When our small walking robot topples, something other than its circuit board has to meet the floor. Design the guard that stands upright at each side of the tray.

Datum: the centre of the bracket that carries it, which has an 8 mm bore and eight 2.7 mm holes on a 17 mm circle, four on the cross and four on the diagonals. Two cable ties for a battery need the fore and aft holes of the cross.

To be guarded, measured from the datum: board corners 35 mm fore and aft, 3 mm below; terminals 32 mm forward, 7 mm above; plugs 22 mm to the rear, 14 mm above. A hip servo passes 21.4 mm below, and in front the thigh swings up to 22 mm below, where the controller stops it. The batteries stand just inside the guards. The higher one, a lithium pack in a soft sleeve, reaches 38 mm above, and its front end lies 38 mm forward, 28 mm above.

The robot weighs 1.03 kg and falls from standing, forwards or backwards, onto hard floors. If it can also roll over on this part, so much the better. We need 1,200 a year.

A round rim has no corner to dig in when the robot goes over. I use an arc of 50 mm radius, centred on the datum. Its top is 50 mm above the datum, 12 mm higher than the lithium pack and 36 mm higher than the plugs. At the terminals' height the rim still reaches 49 mm forward, 17 mm past them, and at the board's corners 50 mm. Nothing that it has to guard stands outside it, so the robot can also roll over on it, though loose leads may brush the floor.

The lithium pack sets this size. An arc of 40 mm radius, centred 13 mm below the datum, is enough for the board, but leaves the pack's front end 16 mm outside. Once the tray tips some 3 degrees past face down, the pack then meets the floor before the rim does, and a crushed pack can catch fire. A cover on the pack would still pass the blow on to it. With the larger arc the front end, 47 mm from the datum, lies over 2 mm inside the rim, and the plates take the blow.

Below the arc's centre the sides run straight down to a flat edge 20 mm under the datum, which leaves 1.4 mm over the hip servo and 2 mm over the raised thigh. The whole plate is 100 x 70 mm. It weighs 22 g, 10 g more than with the smaller arc.

It is flat 1.5 mm 5052 aluminium, laser cut, and the same piece fits left and right. The four diagonal holes, 2.7 mm, take M2.5 screws. The cross holes stay free for the ties, which run up the outside and come back in over the battery through a slot of 38 x 11 mm. All edges are deburred and brushed round, as the pack's soft sleeve stands only 0.6 mm off the plate. Whether the rim stays straight and the pack undented after many falls has to be tested, with a dummy pack of the same size and weight.

The model, in FreeCAD:

```python
"""Side plate."""

import FreeCAD as App
import Part
from FreeCAD import Vector
from math import cos, radians

T = 1.5
CORNER_R = 2
RING_R, RING_BORE = 8.5, 8
SMALL_HOLE = 2.7
RING_DIAGONAL = RING_R * cos(radians(45))
CROSS = [(RING_R, 0), (0, RING_R), (-RING_R, 0), (0, -RING_R)]
DIAGONALS = [(i * RING_DIAGONAL, j * RING_DIAGONAL) for i in (1, -1) for j in (1, -1)]
GUARD_R, SIDE_DROP = 50, 20  # the arc, which takes in the lithium pack, and the lower edge, below the ring
TIE_SLOT_L, TIE_SLOT_W, TIE_SLOT_Y = 38, 11, 30.5  # lets the ties back in over the battery

SIDE_HOLES = [(0, 0, RING_BORE)] + [(u, v, SMALL_HOLE) for u, v in CROSS + DIAGONALS]


def make_slot(length, width, y):
    x, r = (length - width) / 2, width / 2
    wire = Part.Wire([
        Part.LineSegment(Vector(-x, y - r, 0), Vector(x, y - r, 0)).toShape(),
        Part.Arc(Vector(x, y - r, 0), Vector(x + r, y, 0), Vector(x, y + r, 0)).toShape(),
        Part.LineSegment(Vector(x, y + r, 0), Vector(-x, y + r, 0)).toShape(),
        Part.Arc(Vector(-x, y + r, 0), Vector(-x - r, y, 0), Vector(-x, y - r, 0)).toShape(),
    ])
    return Part.Face(wire).extrude(Vector(0, 0, T))


def make_side_plate():
    """Origin in the centre of the hole ring, on the face toward the bracket; +y is up, +z outboard."""
    right, left = Vector(GUARD_R, 0, 0), Vector(-GUARD_R, 0, 0)
    low_left, low_right = Vector(-GUARD_R, -SIDE_DROP, 0), Vector(GUARD_R, -SIDE_DROP, 0)
    outline = Part.Wire([
        Part.Arc(right, Vector(0, GUARD_R, 0), left).toShape(),
        Part.LineSegment(left, low_left).toShape(),
        Part.LineSegment(low_left, low_right).toShape(),
        Part.LineSegment(low_right, right).toShape(),
    ])
    plate = Part.Face(outline).extrude(Vector(0, 0, T))

    # the two upright edges at the lower corners
    corners = [
        e for e in plate.Edges
        if abs(e.CenterOfMass.z - T / 2) < 1e-6 and e.CenterOfMass.y < -SIDE_DROP / 2
    ]
    plate = plate.makeFillet(CORNER_R / 2, corners)

    holes = [Part.makeCylinder(d / 2, T, Vector(u, v, 0)) for u, v, d in SIDE_HOLES]
    return plate.cut([make_slot(TIE_SLOT_L, TIE_SLOT_W, TIE_SLOT_Y)] + holes)


result = make_side_plate()
Part.show(result)
```
